A small toy motor needs its first gear. Heights are from the motor's front face.
- Shaft: 1.0 mm, with a flat that leaves 0.8 mm, from 1.0 to 5.4.
- It drives a 30-tooth wheel, module 0.4, 20°, profile shift -0.4, at 7.6 mm between axes. The wheel's teeth stand at 3.8 to 5.4.
- Ratio 3.75:1.
- A shelf at 1.1, with a 4.1 mm hole for the motor's boss, and a cover at 5.6 limit its length; the chamber is 5 mm across.
- Torque 0.6 mN m at 6,600 rpm, 2.3 when stalled; 9,000 rpm free.
- It is pushed on from the shaft's end, and runs in grease.
- 100,000 a year are needed.

The ratio fixes eight teeth. So few would be badly undercut, so the profile is shifted out by 0.4, which matches the wheel's -0.4 and keeps the 7.6 mm centres. The shift also moves the root out to 2.5 mm across, which leaves 0.76 mm of plastic over the 1 mm shaft.

The load is small: 2.3 mN m at a 1.6 mm pitch radius is 1.4 N on a tooth. Moulded acetal carries that and runs well in grease.

The bore has a flat like the shaft's, and the flat carries the torque. The fit is therefore only a light push, 0.01 mm under size, with a lead-in at the motor's end. At 4.1 mm long the pinion fills the space between shelf and cover, with 0.2 mm to spare at each end, so it can't creep off the shaft. The shelf's hole leaves only 0.07 mm under the tips of the teeth, which are 4.24 mm across, so the pinion is pushed on until it is flush with the shaft's end, not down to the shelf.

The part in FreeCAD (millimetres):

```python
"""Motor pinion. Shut in between the case's shelf and the cover. The motor's front face is at z = 2.9."""

from math import acos, cos, degrees, pi, radians, sin, tan
import FreeCAD as App
import Part
from FreeCAD import Vector

MODULE, SHIFT, BACKLASH = 0.4, 0.4, 0.03
PINION = 8
MOTOR_ANGLE = -15
MOTOR_SHAFT = 1
MOTOR_KEY = 0.8
MOTOR_PINION_Z = (4.2, 8.3)
TIGHT = 0.02  # the bore is half of this under size


def lead_in(at, d, z, way, size=0.3):
    """The chamfer at the mouth of a hole that runs from z along way."""
    return Part.makeCone(d / 2 - 0.1, d / 2 + size + 0.1, size + 0.2, Vector(*at, z + way * (size + 0.1)), Vector(0, 0, -way))


def polar(at, radius, angle):
    return at + Vector(radius * cos(radians(angle)), radius * sin(radians(angle)), 0)


def tip_radius(teeth):
    return MODULE * (teeth / 2 + (SHIFT + 0.9 if teeth == PINION else 1 - SHIFT))


def toothed(teeth, z0, z1, phase=0.0):
    """Involute teeth of 20 degrees; the pinions are shifted out and the wheels in. One tooth points along phase."""
    shift, pressure = SHIFT if teeth == PINION else -SHIFT, radians(20)
    pitch, tip = MODULE * teeth / 2, tip_radius(teeth)
    base, root = pitch * cos(pressure), pitch + MODULE * (shift - 1.25)
    thick = MODULE * (pi / 2 + 2 * shift * tan(pressure)) - BACKLASH
    half = lambda r: degrees(thick / 2 / pitch + tan(pressure) - pressure - tan(acos(base / r)) + acos(base / r))
    flank = [base, (2 * base + tip) / 3, tip]
    center = Vector(0, 0, z0)
    edges = []
    for k in range(teeth):
        at = phase + 360 * k / teeth
        rise = [polar(center, r, at - half(r)) for r in flank]
        fall = [polar(center, r, at + half(r)) for r in reversed(flank)]
        root_start = polar(center, root, at - half(base))
        root_end = polar(center, root, at + half(base))
        root_next = polar(center, root, at + 360 / teeth - half(base))
        edges += [
            Part.LineSegment(root_start, rise[0]).toShape(),
            Part.Arc(*rise).toShape(),
            Part.LineSegment(rise[-1], fall[0]).toShape(),
            Part.Arc(*fall).toShape(),
            Part.LineSegment(fall[-1], root_end).toShape(),
            Part.LineSegment(root_end, root_next).toShape(),
        ]
    return Part.Face(Part.Wire(edges)).extrude(Vector(0, 0, z1 - z0))


def keyed_shaft(grow, z0, z1):
    """The motor's shaft, with the flat that drives the pinion."""
    shaft = Part.makeCylinder(MOTOR_SHAFT / 2 + grow, z1 - z0, Vector(0, 0, z0))
    flat = MOTOR_KEY - MOTOR_SHAFT / 2 + grow
    return shaft.cut(Part.makeBox(1 - flat, 2, z1 - z0, Vector(flat, -1, z0)))


pinion = toothed(PINION, *MOTOR_PINION_Z, MOTOR_ANGLE + 180 / PINION)
pinion = pinion.cut(keyed_shaft(-TIGHT / 4, *MOTOR_PINION_Z))
pinion = pinion.cut(lead_in((0, 0), MOTOR_SHAFT, MOTOR_PINION_Z[0], 1, 0.2))

result = pinion
Part.show(result)
```
